This is the upper end of the link that moves a paint robot's horizontal arm. The link's body is a steel tube of 50 × 25 × 2.5 mm that starts 110 mm from the pin's axis; your piece joins it to the pin.

On the pin sits a sealed needle bearing, 37 mm outside and 18 mm wide. Guide discs of 43 mm diameter flank it, 19 mm apart. The pin is held in a fork that is 24 mm wide inside and whose floor is 30 mm from its axis, and the link swings through 137° there.

Load: 19.5 kN along the link, push or pull, at the drive's peak with the arm stretched out. It works in paint mist and is wiped with solvent. Yearly need: 300.

A tube can't hold a bearing, so the eye is a flat piece cut from S355 plate, which welds well. At 20 mm thick it matches the tube's inside. A tongue of 40 × 30 mm, milled to 18 mm, plugs in and is welded all round. At 19.4 mm it would be 0.4 mm too thick for some tubes: a cold-formed one may be 0.5 mm under size outside and 10% over in its walls, which leaves 24.5 − 2 × 2.75 = 19.0 mm. At 18.5 mm its square edges would still touch that tube's inner corners, whose radius can reach 6 − 2.75 = 3.25 mm; at 18 mm they clear them by 0.2 mm. A nominal tube leaves 1 mm each side, so a jig centres the eye for welding; a weld seam inside the tube is ground off where it is in the way.

The head has a radius of 28 mm, which passes the fork's floor by 2 mm. Beside the bearing's bore that leaves 2 × (4.5 × 18 + 5 × 20) = 362 mm², or 54 MPa at 19.5 kN. The neck of 20 × 20 mm sees 49 MPa and widens to the tube's 50 mm through large radii.

Both sides are faced to 18 mm over a 46 mm circle, so the eye runs between the discs with 0.5 mm of play each side. The bore of 36.98 mm presses the bearing in.

The part in CadQuery (millimetres):

```python
"""Upper eye, drawn upside down: z is the pin's axis, and the tube lies toward +y."""

import cadquery as cq

ARM_LENGTH = 1000

LINK_TUBE = (50, 25)
LINK_WALL = 2.5
LINK_TO = 890
LINK_PLUG = 30
LINK_EYE_R = 28
LINK_BEARING = (20, 37, 18)
EYE_SEAT_D = LINK_BEARING[1] - 0.02  # N7
EYE_FACE_D, TONGUE = 46, 18  # the eye is faced to its bearing's width, and its tongue milled to enter any tube, rounded corners included

reach = ARM_LENGTH - LINK_TO

half, plug = LINK_TUBE[1] / 2 - LINK_WALL, LINK_TUBE[0] / 2 - 2 * LINK_WALL
flank = [(10, 0), (10, reach - 40), (LINK_TUBE[0] / 2, reach - 8), (LINK_TUBE[0] / 2, reach), (plug, reach), (plug, reach + LINK_PLUG)]

middle = cq.Workplane("XY", origin=(0, 0, -half))
arm = (
    middle.polyline(flank + [(-x, y) for x, y in flank[::-1]])
    .close()
    .extrude(2 * half)
    .edges(cq.selectors.BoxSelector((-11, reach - 41, -1), (11, reach - 39, 1)))
    .fillet(30)
    .edges("|Z and >Y")
    .fillet(4)
)
eye = (
    middle.circle(LINK_EYE_R)
    .extrude(2 * half)
    .union(arm)
    .edges(cq.selectors.BoxSelector((-11, 1, -1), (11, LINK_EYE_R, 1)))
    .fillet(16)
    .cut(middle.circle(EYE_SEAT_D / 2).extrude(2 * half))
)

face = (
    cq.Workplane("XY", origin=(0, 0, LINK_BEARING[2] / 2))
    .circle(EYE_FACE_D / 2)
    .extrude(half - LINK_BEARING[2] / 2)
)
cheek = (
    cq.Workplane("XY", origin=(0, reach + LINK_PLUG / 2, TONGUE / 2))
    .rect(2 * plug, LINK_PLUG)
    .extrude(half - TONGUE / 2)
)
for tool in (face, cheek):
    eye = eye.cut(tool).cut(tool.mirror("XY"))

result = eye
```
